Between a divider's swivelling post and its adjusting nut goes a loose thrust piece; this is it. Distances run outward along the screw from the post's axis.

The post is round, 6.2 mm across, with a 3.1 mm hole for the screw and a 90° countersink, 5.3 mm at its mouth, facing the nut. The screw is 2.845 mm over the thread. The nut has a flat hub face, 6.2 mm across, and an 11 mm disc that begins 3.8 mm beyond that face.

The screw runs 3.5 mm above the leg's face. At full opening the leg's edge leans in and reaches 7.4 mm out beneath the disc, which must stay well clear. The nut's face may be at most 8 mm out. Thrust is up to 60 N, with the nut turning against this piece. We need 4,000 a year.

If the nut bore straight on the post, its disc would start 6.9 mm out and hit the leg's edge at 7.4 mm. The collar therefore works as a spacer as much as a washer. At 4.5 mm long it puts the nut's face 6.8 mm out and the disc 10.6 mm out, which leaves about 3 mm.

The nose is 4.7 mm across with a 0.5 mm, 45° chamfer that sits in the post's countersink and centres the collar. From there the body flares to 6.2 mm, so the nut's whole hub face has something to run on.

The 3.1 mm bore slides freely over the thread and leaves a wall of 0.8 mm behind the nose's chamfer. It is a simple turned part in free-cutting steel, blackened. With 60 N spread over these faces, it needs no hardening.

The part in FreeCAD (millimetres):

```python
"""Collar. The thrust washer between guide post and nut.

z = 0 is the nose's end, 2.3 mm out from the post's axis; +z runs outward to the nut.
"""

import math

import FreeCAD as App
import Part
from FreeCAD import Vector

CHAMFER = 0.3
CLEAR_D = 3.1
COLLAR_D, COLLAR_L, FLARE_L, NOSE_L = 4.7, 4.5, 2.6, 0.5
HUB_D = 6.2

neck = Vector(COLLAR_D / 2, 0, COLLAR_L - CHAMFER - FLARE_L)
rim = Vector(HUB_D / 2, 0, COLLAR_L - CHAMFER)

# The flare leaves the neck parallel to the axis
flare_w = rim.x - neck.x
flare_r = (flare_w**2 + FLARE_L**2) / (2 * flare_w)
half = math.asin(FLARE_L / flare_r) / 2
flare_mid = neck + Vector(flare_r * (1 - math.cos(half)), 0, flare_r * math.sin(half))

outline = Part.makePolygon([
    rim,
    Vector(HUB_D / 2, 0, COLLAR_L),
    Vector(CLEAR_D / 2, 0, COLLAR_L),
    Vector(CLEAR_D / 2, 0, 0),
    Vector(COLLAR_D / 2 - NOSE_L, 0, 0),
    Vector(COLLAR_D / 2, 0, NOSE_L),
    neck,
])
flare = Part.Arc(neck, flare_mid, rim).toShape()
profile = Part.Face(Part.Wire(outline.Edges + [flare]))
collar = profile.revolve(Vector(0, 0, 0), Vector(0, 0, 1), 360)

result = collar
Part.show(result)
```
